This screw closes the clamp that holds a quadcopter's arm between two plates. It enters from above, before the electronics go on.

- It threads into a nut with an internal M8 x 0.75 thread. The nut's upper end lies 0.7 mm below the top plate surface of the clamp, and its lower end 8.2 mm below.
- The hole in the plates is 10 mm, so the screw's head must bridge it.
- A key slot crosses the nut's lower end up to 7.5 mm below the plate surface. The screw must not enter it.
- A 5 mm hexagon key turns it from above.
- A circuit board overhangs the plate by its edge: its underside is 4.7 mm up and begins 3.6 mm from the screw's axis.
- Flight load about 80 N in tension, with constant vibration. Removable thread lock secures the screw in the nut.
- 2,000 a year. Mass counts.

A low, hollow screw fits under the board's edge. It is turned from 7075-T6, threaded, broached and anodised.

The flange is 12.2 mm across, which gives it 1.1 mm of bearing round the 10 mm hole, and 1.5 mm thick, so 3.2 mm remains below the board. The shank is 7.2 mm long and stops 0.3 mm short of the floor of the nut's slot. A 7.5 mm shank would stop level with it and leave nothing for tolerances: with plates and arm together 0.1 mm thin, the screw would enter the slot by 0.1 mm.

A flange this thin can't hold a 5 mm hexagon, so the socket goes 4.5 mm deep, down into the shank. A 5 mm pilot drilled to 5.5 mm gives the broach's chips somewhere to go. Below it a 3.7 mm bore saves mass.

Under the flange a 7 mm relief, 1.3 mm long, lets the screw seat fully. This is the weakest section, with 0.6 mm of wall at the hexagon's corners. Its 17 mm² see 5 MPa from the flight load. Tightening loads it far more: 2 N m pulls about 1.25 kN, or 74 MPa, with torsion on top. 7075-T6 yields at about 500 MPa.

CAD program (FreeCAD, mm):

```python
"""Chainring screw."""

import math
import FreeCAD as App
import Part
from FreeCAD import Vector

FLANGE_D = 12.2
SCREW_FLANGE_T = 1.5
EDGE = 0.3
BOLT_THREAD = 8
BOLT_L = 7.2                                # 0.3 short of the nut's slot
BOLT_KEY = 5
RELIEF_D = 7
RELIEF_W = 1.3
KEY_DEPTH, KEY_PILOT_DEPTH, KEY_MOUTH, BOLT_BORE = 4.5, 5.5, 7, 3.7


def turned(profile):
    """A half section (r, z) to revolve about z."""
    points = [Vector(r, 0, z) for r, z in profile]
    return Part.Face(Part.makePolygon(points + points[:1]))


r, thread, relief, lead = FLANGE_D / 2, BOLT_THREAD / 2, RELIEF_D / 2, 2 * EDGE
key, bore, floor = BOLT_KEY / 2, BOLT_BORE / 2, SCREW_FLANGE_T - KEY_PILOT_DEPTH
screw = turned([(bore, -BOLT_L), (thread - lead, -BOLT_L), (thread, lead - BOLT_L), (thread, -RELIEF_W), (relief, -RELIEF_W), (relief, 0), (r, 0),
                (r, SCREW_FLANGE_T - lead), (r - lead, SCREW_FLANGE_T), (KEY_MOUTH / 2, SCREW_FLANGE_T), (key, SCREW_FLANGE_T + key - KEY_MOUTH / 2),
                (key, floor), (bore, floor - 0.6 * (key - bore))]).revolve(Vector(0, 0, 0), Vector(0, 0, 1), 360)

corner = key / math.cos(math.pi / 6)
corners = [Vector(corner * math.cos(k * math.pi / 3), corner * math.sin(k * math.pi / 3), SCREW_FLANGE_T) for k in range(6)]
hexagon = Part.Face(Part.makePolygon(corners + corners[:1]))
screw = screw.cut(hexagon.extrude(Vector(0, 0, -KEY_DEPTH))).removeSplitter()

result = screw
Part.show(result)
```
